A pressure hatch for a rescue vehicle closes outside its opening, so the sea presses it shut. This is the flat ring that bears on the seat and carries the hatch's other parts. Two a year.

From the hatch's centre and the seat's face:
- The seat is flat, with a 651 bore.
- A welded dome stands on the ring's outer face; its foot has an inner diameter of 618.
- A lip seal of 676 mean diameter, 13 wide and 12 high when free, must stand 3 out toward the seat.
- The hinge tube, 60 diameter and 120 long, is centred 410 out and 59.5 above the seat, and must rest on the ring.
- Sea pressure is 6.1 MPa.
- Bearing and sealing faces must be true after welding.

Steel must carry the sea's load, and the rubber only seal. The ring is plasma-cut from 30 mm S355 with a 720 outer diameter and a 600 bore, which puts solid metal under the dome's foot. A tongue 120 wide reaches out to 410 and carries the hinge tube.

Welding distorts it, so the seal face is ground afterwards, to 29.5. The groove is then milled: 14 wide and 9 deep, so a 12 mm seal stands 3 out.

On the seat, 15 mm of land remain outside the groove and 5.5 inside. The sea's 2.3 MN over these 44,000 mm² gives about 52 MPa. Four 6.6 holes outside the seal hold the ring down for milling, where they cannot leak.

CAD program (build123d, mm):

```python
"""Hatch ring. z = 0 lies halfway through its thickness; the seat's face is at z = -HATCH_T / 2."""

from functools import cache
from math import cos, radians, sin
from build123d import *

CLEAR = {3: 3.4, 6: 6.6, 8: 9, 12: 13.5, 16: 17.5, 20: 22, 24: 26}
SKIM = 0.5
HATCH_R = 360
HATCH_T = 30 - SKIM
GROOVE_R = 338
GROOVE_W = 14
GROOVE_DEPTH = 9
HINGE_X = 410
KNUCKLE_L = 120


def polar(r, angle):
    return r * cos(radians(angle)), r * sin(radians(angle))


def circle_of(r, count, first=0):
    return [polar(r, first + 360 * k / count) for k in range(count)]


def disc(d, u=0, v=0):
    with BuildSketch() as face:
        with Locations((u, v)):
            Circle(d / 2)
    return face.sketch


def holes(d, centres):
    return [disc(d, u, v) for u, v in centres]


def plate(face, thickness, *openings):
    """A flat plate about z = 0, less its holes and windows."""
    with BuildPart() as part:
        with BuildSketch(Plane.XY.offset(-thickness / 2)):
            add(face)
            for opening in openings:
                add(opening, mode=Mode.SUBTRACT)
        extrude(amount=thickness)
    return part.part


HATCH_CLAMPS = circle_of(HATCH_R - 8, 4, 45)  # holes outside the seal that hold the ring for milling


def hatch_ring_blank():
    with BuildSketch() as face:
        Circle(HATCH_R)
        Rectangle(HINGE_X, KNUCKLE_L, align=(Align.MIN, Align.CENTER))
    return plate(face.sketch, HATCH_T, disc(2 * HATCH_R - 120), *holes(CLEAR[6], HATCH_CLAMPS))


@cache
def make_hatch_ring():
    with BuildPart() as part:
        add(hatch_ring_blank())
        with BuildSketch(Plane.XY.offset(-HATCH_T / 2)):
            Circle(GROOVE_R + GROOVE_W / 2)
            Circle(GROOVE_R - GROOVE_W / 2, mode=Mode.SUBTRACT)
        extrude(amount=GROOVE_DEPTH, mode=Mode.SUBTRACT)
    return part.part


result = make_hatch_ring()
```
